- Takes up slack in the single line that closes an artificial hand's thumb. The wearer's clinic adjusts it with a hex key.
- The line is 0.6 mm nylon, tied to this part, and pulls forward with up to 24 N. Its knot must not rub on the lane.
- Datum: the seat under the adjusting screw's head, forward toward the thumb.
- Lane: 9.5 mm wide, 6.8 mm high, from 3 to 37 mm. Its ends are the stops for 4 mm of travel each way. The line leaves through a 2 mm hole in the middle of the front end.
- Screw: socket head M3 × 20 on the lane's centre line, with a locking nut of 5.5 mm across flats and 4 mm height that has to travel with the part and not turn.
- Worn on the forearm, with sweat.
- 5 a year.

A plain bar fills the lane: 9 × 6.3 mm in section, and 26 mm long so that the lane's ends stop it after 4 mm.

The lock nut drops into a slot 5.7 mm wide, whose sides keep it from turning. Ahead of it a 3.4 mm bore runs to 17.8 mm, past the screw's deepest reach of 17 mm.

The line needs an anchor that keeps its knot off the lane. From 19.1 mm forward the bar is recessed from above and below to a 2.6 mm web, between two side walls of 1.8 mm. The line is tied through a 2.2 mm eye in the web, and the knot lies in a recess 1.85 mm deep. Ahead of the eye 2.4 mm of web remain, so 24 N shears it with only 24 / (2 × 2.4 × 2.6) ≈ 1.9 MPa.

The web ends 1.5 mm behind the side walls, which alone meet the lane's front end. A web as long as the walls would cover the line's hole at the forward stop: it would pinch the 0.6 mm line there, and the bar would stop about 0.6 mm short of its 4 mm.

PETG is strong enough at these loads. The bar is printed solid on its side, so the pull runs along the layers and doesn't part them.

The model, in build123d:

```python
"""Thumb tensioner. Y runs forward from the bar's rear face, which lies 7 mm ahead of the screw's seat at mid travel."""

from build123d import *

M3_CLEAR = 3.4
NUT_AF = 5.5
LOCK_NUT_H = 4
NUT_PLAY = 0.2
SLIDER_W = 9
SLIDER_H = 6.3
THUMB_PIN_L = 26
SLIDER_NUT = 2.2
SLIDER_BORE = 17.5
THUMB_EYE = 21
TREE_T = 2.6
EYE_D = 2.2
LINE_GAP = 1.5  # from the web to the lane's end at the forward stop


def rod(a, b, d, past=0.0):
    a, b = Vector(a), Vector(b)
    along = (b - a).normalized()
    return Solid.make_cylinder(d / 2, (b - a).length + 2 * past, Plane(a - along * past, z_dir=along))


def tension_slide(length):
    """A bar along Y from its rear face, with a trapped lock nut and room for the adjuster."""
    with BuildPart() as part:
        Box(SLIDER_W, length, SLIDER_H, align=(Align.CENTER, Align.MIN, Align.CENTER))
        chamfer(part.edges().filter_by(Axis.Y), 0.4)
        add(rod((0, 0, 0), (0, SLIDER_BORE + 0.3, 0), M3_CLEAR), mode=Mode.SUBTRACT)
        with Locations((0, SLIDER_NUT, 0)):
            Box(NUT_AF + NUT_PLAY, LOCK_NUT_H + NUT_PLAY, 10, align=(Align.CENTER, Align.MIN, Align.CENTER), mode=Mode.SUBTRACT)
    return part.part


with BuildPart() as part:
    add(tension_slide(THUMB_PIN_L))
    # A thinner nose with the eye leaves room for the knot
    for z in (-1, 1):
        with Locations((0, SLIDER_BORE + 1.6, z * (TREE_T / 2 + 2))):
            Box(SLIDER_W - 3.6, 10, 4, align=(Align.CENTER, Align.MIN, Align.CENTER), mode=Mode.SUBTRACT)
    with Locations((0, THUMB_EYE, 0)):
        Cylinder(EYE_D / 2, 10, mode=Mode.SUBTRACT)
    # The web ends behind the side walls, so that only they meet the lane's end and the line isn't pinched
    with Locations((0, THUMB_PIN_L - LINE_GAP, 0)):
        Box(SLIDER_W - 3.6, 10, 4, align=(Align.CENTER, Align.MIN, Align.CENTER), mode=Mode.SUBTRACT)

result = part.part
```
